Datum: underside z = 0, centreline y = 0. All sizes in mm.

- Job: the fixed beam of a belt-driven linear axis, 1,846 long.
- Guide rail: 20 wide, seated at z = 32, M5 screws every 60 that reach 9 below the seat. It must be located sideways both ways.
- Belt, 50 wide: returns below the rail, between z = 17.6 and 21.4.
- Carriage: 42 wide from z = 36.6, 63 wide from z = 52 to 62, 69 wide from z = 60 to 69.5, then a neck 60 wide. Above z = 77.5 it is 95 wide.
- Dust strip: 72 wide, underside at z = 74.5, on magnetic tapes 5 × 1.5.
- End housings, 120 wide: M8 screws at y = ±30, z = 9, reaching in 20; 7 mm spring pins at y = ±37, z = 22, reaching in 14.
- Users' parts: nuts for 8 mm slots, switches for 8 mm T-slots.
- Load: 6,890 N down or 5,500 N sideways. Dust gaps under 1.
- 1,000 a year.

Nearly everything here runs full length, so the section does the work: extruded 6063-T6, sawn, then drilled and tapped.

The belt gets a closed channel, 54 × 7. Its roof is 9 thick, which gives the rail's M5 screws their full 9 of thread. The rail seat has a 3 high shoulder on one side. On the other a 0.5 gap lets the rail be pushed against the first and is then filled with epoxy.

Two lips close over the carriage to an opening of 62, 1 clear of the neck on each side. They carry the tapes. The top stands at z = 76.8, so the gap under the carriage is 0.7. The strip lies in a recess 73.4 wide.

The body is 116 wide and its sides lean in above z = 54 to a 96 wide top, with two switch slots in each leaning face. Nut slots lie in both sides and underneath. Screw and pin ports open into the hollow chambers, so they need no cores of their own in the die.

CAD program (CadQuery, mm):

```python
"""Profile."""

import math
import cadquery as cq

STROKE = 1500
SLIDE_L = 310
COVER_L = 12.5  # end cover with its clip
STOP_GAP = 5.5  # clip to housing at the end of the stroke
PROFILE_L = STROKE + SLIDE_L + 2 * (COVER_L + STOP_GAP)
THREAD = {5: (0.8, 4.2), 6: (1, 5), 8: (1.25, 6.8), 12: (1.5, 10.5)}
DRILL_POINT = 140
LEAD_IN = 0.3  # chamfer at a hole's mouth
RAIL_Z = 32
RAIL_L = PROFILE_L - 6
RAIL_W = 20
RAIL_PITCH = 60
RAIL_SCREWS = int((RAIL_L - 20) // RAIL_PITCH) + 1
RAIL_HOLES = [(k - (RAIL_SCREWS - 1) / 2) * RAIL_PITCH for k in range(RAIL_SCREWS)]
PROFILE_W, PROFILE_H, PROFILE_TOP_W, SIDE_H = 116, 76.8, 96, 54  # its top runs close under the slide and the end covers, for IP40
OPENING_W, LIP_Z = 62, (70.5, 73)  # the lips carry the magnetic tapes
RECESS_W = 73.4  # for the cover strip
MOUNT_SLOT = [(4.1, -1), (4.1, 4.5), (10, 4.5), (10, 7), (4.8, 12.2)]  # half of slot 8, series 40, for roll-in and hammer nuts: across, depth
SIDE_SLOT_Z = 20
FLOOR_SLOT_Y = 12.5
SENSOR_SLOT = [(2.55, -1), (2.55, 1.8), (3.25, 1.8), (3.25, 4.8)]  # half of the 8 mm T-slot for proximity switches
SENSOR_SLOT_AT = (8, 17.5)  # up the leaning side
CHANNEL_W, CHANNEL_Z = 54, (16, 23)  # return run of the belt
RAIL_SHOULDER, RAIL_GAP, RAIL_RELIEF = 3, 0.5, 0.6  # height; gap at -y; radius that clears the rail's corners
TROUGH = [(38.5, LIP_Z[0]), (45, 56.5), (45, 53), (21, RAIL_Z + RAIL_SHOULDER)]  # inner wall round the slide
SIDE_CHAMBER = [(21.5, 29), (45.5, 28), (50, 32.5), (52.5, 32.5), (52.5, 51), (50.3, 51)]
CORNER_CHAMBER = [(37.5, 3.8), (53.5, 3.8), (53.5, 7.5), (50, 7.5), (42.5, 15), (37.5, 15)]
TIE_Y = 30
TIE_Z = 9
TIE_THREAD = 23
PIN_Y, PIN_Z, PIN_D, PIN_L, PIN_PORT = 37, 22, 7, 28, 6.4  # spring pins
PIN_HOLE = PIN_L / 2 + 0.5
PORT_SLIT = 3.4  # opens each port to a chamber
SIDES = (-1, 1)


def symmetric(half):
    """An outline from its half on the +x side."""
    return half + [(-x, y) for x, y in reversed(half)]


def closed(outline):
    """An outline that ends where it starts."""
    return [*outline, outline[0]]


def point_length(d):
    return d / 2 / math.tan(math.radians(DRILL_POINT / 2))


def drilled(d, depth, lead=LEAD_IN):
    """The room of a drilled hole that runs down from z = 0."""
    outline = [(0, 0), (d / 2 + lead, 0), (d / 2, -lead), (d / 2, -depth), (0, -depth - point_length(d))]
    return cq.Workplane("XZ").polyline(outline).close().revolve(360, (0, 0), (0, 1))


def half_section():
    """The +y half of the extruded section, without its chambers."""
    lean = math.atan2((PROFILE_W - PROFILE_TOP_W) / 2, PROFILE_H - SIDE_H)
    seat = RAIL_W / 2
    outline = [
        (0, 0), (PROFILE_W / 2, 0), (PROFILE_W / 2, SIDE_H), (PROFILE_TOP_W / 2, PROFILE_H), (RECESS_W / 2, PROFILE_H), (RECESS_W / 2, LIP_Z[1]),
        (OPENING_W / 2, LIP_Z[1]), (OPENING_W / 2, LIP_Z[0]), *TROUGH, (seat, RAIL_Z + RAIL_SHOULDER), (seat, RAIL_Z), (0, RAIL_Z),
    ]
    mount_slots = [
        cq.Location((FLOOR_SLOT_Y, 0, 0)),
        cq.Location((PROFILE_W / 2, SIDE_SLOT_Z, 0), (0, 0, 1), 90),
    ]
    sensor_slots = [
        cq.Location((PROFILE_W / 2 - up * math.sin(lean), SIDE_H + up * math.cos(lean), 0), (0, 0, 1), 90 + math.degrees(lean))
        for up in SENSOR_SLOT_AT
    ]
    return (
        cq.Sketch()
        .polygon(closed(outline))
        .vertices(cq.selectors.BoxSelector((TROUGH[0][0] - 1, -1, -1), (PROFILE_W, PROFILE_H + 1, 1)))
        .fillet(1.5)
        .reset()
        .push(mount_slots)
        .polygon(closed(symmetric(MOUNT_SLOT)), mode="s")
        .push(sensor_slots)
        .polygon(closed(symmetric(SENSOR_SLOT)), mode="s")
        .push([(seat, RAIL_Z)])
        .circle(RAIL_RELIEF, mode="s")
        # screw port
        .push([(TIE_Y, TIE_Z)])
        .circle(THREAD[8][1] / 2, mode="s")
        .push([(TIE_Y + 9 / 2, TIE_Z)])
        .rect(9, PORT_SLIT, mode="s")
        # pin port
        .push([(PIN_Y, PIN_Z)])
        .circle(PIN_PORT / 2, mode="s")
        .push([(PIN_Y, PIN_Z + 9 / 2)])
        .rect(PORT_SLIT, 9, mode="s")
        .reset()
    )


profile = cq.Workplane("YZ").placeSketch(half_section()).extrude(PROFILE_L / 2, both=True)
for outline in (SIDE_CHAMBER, CORNER_CHAMBER):
    chamber = cq.Sketch().polygon(closed(outline)).vertices().fillet(0.8).reset()
    profile = profile.cut(cq.Workplane("YZ").placeSketch(chamber).extrude(PROFILE_L / 2, both=True))
profile = profile.mirror("XZ", union=True)

channel = (
    cq.Workplane("XY")
    .box(PROFILE_L, CHANNEL_W, CHANNEL_Z[1] - CHANNEL_Z[0])
    .edges("|X")
    .fillet(2)
    .translate((0, 0, sum(CHANNEL_Z) / 2))
)
rail_gap = (
    cq.Workplane("XY")
    .box(PROFILE_L, RAIL_GAP, RAIL_SHOULDER)
    .translate((0, -(RAIL_W + RAIL_GAP) / 2, RAIL_Z + RAIL_SHOULDER / 2))
)
rail_holes = (  # M5, through into the belt channel
    cq.Workplane("XY", origin=(0, 0, RAIL_Z))
    .pushPoints([(x, 0) for x in RAIL_HOLES])
    .circle(2.5)
    .extrude(-(RAIL_Z - CHANNEL_Z[1]))
)
profile = profile.cut(channel).cut(rail_gap).cut(rail_holes)

end_holes = (
    cq.Workplane("YZ", origin=(PROFILE_L / 2, 0, 0))
    .pushPoints([(side * TIE_Y, TIE_Z) for side in SIDES])
    .circle(4)
    .extrude(-TIE_THREAD)
)
pin_hole = drilled(PIN_D, PIN_HOLE).rotate((0, 0, 0), (0, 1, 0), 90)
for side in SIDES:
    end_holes = end_holes.union(pin_hole.translate((PROFILE_L / 2, side * PIN_Y, PIN_Z)))

result = profile.cut(end_holes).cut(end_holes.mirror("YZ"))
```
